This part ties the pedestal of a humanoid test frame to a laboratory bench. Take its centre as datum, x forward.

The flat bench has four M10 threads at x ±100, y ±125. Two upright pedestal plates stand on top, each 124 mm long in x and 22 thick, centred at y ±102. Their lower edges have M8 threads at x -45, 0 and 45, and 6 mm holes for locating pins at x ±22.5. An electrical connector, 24 x 90 mm, sits on top at x 96, with M4 screws at y ±50.

At peak the frame puts 300 N m on the pedestal, either forward or about the vertical. The room is dry and heated. Students must reach the bench bolts with a normal key while the pedestal stands. We need 20 a year.

The underside must lie flat on the bench while the pedestal is screwed on from below, so the M8 heads have to disappear. They sink 8.5 mm, and a 15 mm plate leaves 6.5 mm under them. The same thickness takes blind pin holes 8 mm deep from above.

At 300 N m forward, each rear M8 sees at most 300 / (2 x 0.107) = 1.4 kN, and each rear bench bolt 300 / (2 x 0.22) = 0.7 kN. Both are light loads.

The outline is 240 x 290 mm, which leaves 20 mm from each bench hole's centre to the edges. The bench bolts stand 38 mm in front of and behind the pedestal plates, so a key gets in. The bench holes are 11 mm clearance, and the connector's M4 threads go right through.

I mill it from 6061-T6 plate, as every feature is a hole or an edge, and anodise it. Corners are rounded to 10 mm and both faces chamfered by 1 mm.

CAD program (CadQuery, mm):

```python
"""Base plate."""

import cadquery as cq

LEAD_IN = 0.4
EDGE = 1  # chamfer round both faces
DOWEL_D, DOWEL_L, REAM_STOCK, REAM_RUN_OUT = 6, 16, 0.2, 0.6  # m6 in H7
BASE_X, BASE_Y, BASE_T, BASE_CORNER = 240, 290, 15, 10
BENCH_X, BENCH_Y, BENCH_HOLE = 200, 250, 11
CONNECTOR = (24, 90, 18)
CONNECTOR_X = 96
CONNECTOR_BOLT_D = 4
PEDESTAL_Y = 226
PEDESTAL_BOLTS_X, PEDESTAL_DOWELS_X = (-45, 0, 45), (-22.5, 22.5)
BASE_BOLT_CLEAR, BASE_BOLT_SINK_D, BASE_BOLT_SINK = 9, 14, 8.5  # M8
PLATE_T = 22  # the upright pedestal plates


def grid(xs, ys):
    return [(x, y) for y in ys for x in xs]


def both(v):
    return -v, v


PEDESTAL_SIDES_Y = both((PEDESTAL_Y - PLATE_T) / 2)
BASE_HOLES = grid(PEDESTAL_BOLTS_X, PEDESTAL_SIDES_Y)
DOWEL_HOLES = grid(PEDESTAL_DOWELS_X, PEDESTAL_SIDES_Y)
CONNECTOR_HOLES = grid([CONNECTOR_X], both(CONNECTOR[1] / 2 + 5))

part = (
    cq.Workplane("XY")
    .box(BASE_X, BASE_Y, BASE_T, centered=(True, True, False))
    .edges("|Z").fillet(BASE_CORNER)
    .faces("<Z or >Z").edges().chamfer(EDGE)
)

part = (
    part.faces(">Z").workplane(origin=(0, 0, BASE_T))
    .rarray(BENCH_X, BENCH_Y, 2, 2)
    .hole(BENCH_HOLE)
)

# Clearance holes and counterbores, from below
part = (
    part.faces("<Z").workplane(origin=(0, 0, 0))
    .pushPoints(BASE_HOLES)
    .cboreHole(BASE_BOLT_CLEAR, BASE_BOLT_SINK_D, BASE_BOLT_SINK)
)

# Blind reamed holes with a lead-in; the drill goes further than the reamer.
part = (
    part.faces(">Z").workplane(origin=(0, 0, BASE_T))
    .pushPoints(DOWEL_HOLES)
    .cskHole(DOWEL_D, DOWEL_D + 2 * LEAD_IN, 90, depth=DOWEL_L / 2)
    .faces(">Z").workplane(origin=(0, 0, BASE_T))
    .pushPoints(DOWEL_HOLES)
    .hole(DOWEL_D - REAM_STOCK, DOWEL_L / 2 + REAM_RUN_OUT)
)

part = (
    part.faces(">Z").workplane(origin=(0, 0, BASE_T))
    .pushPoints(CONNECTOR_HOLES)
    .hole(CONNECTOR_BOLT_D)
)

result = part
```
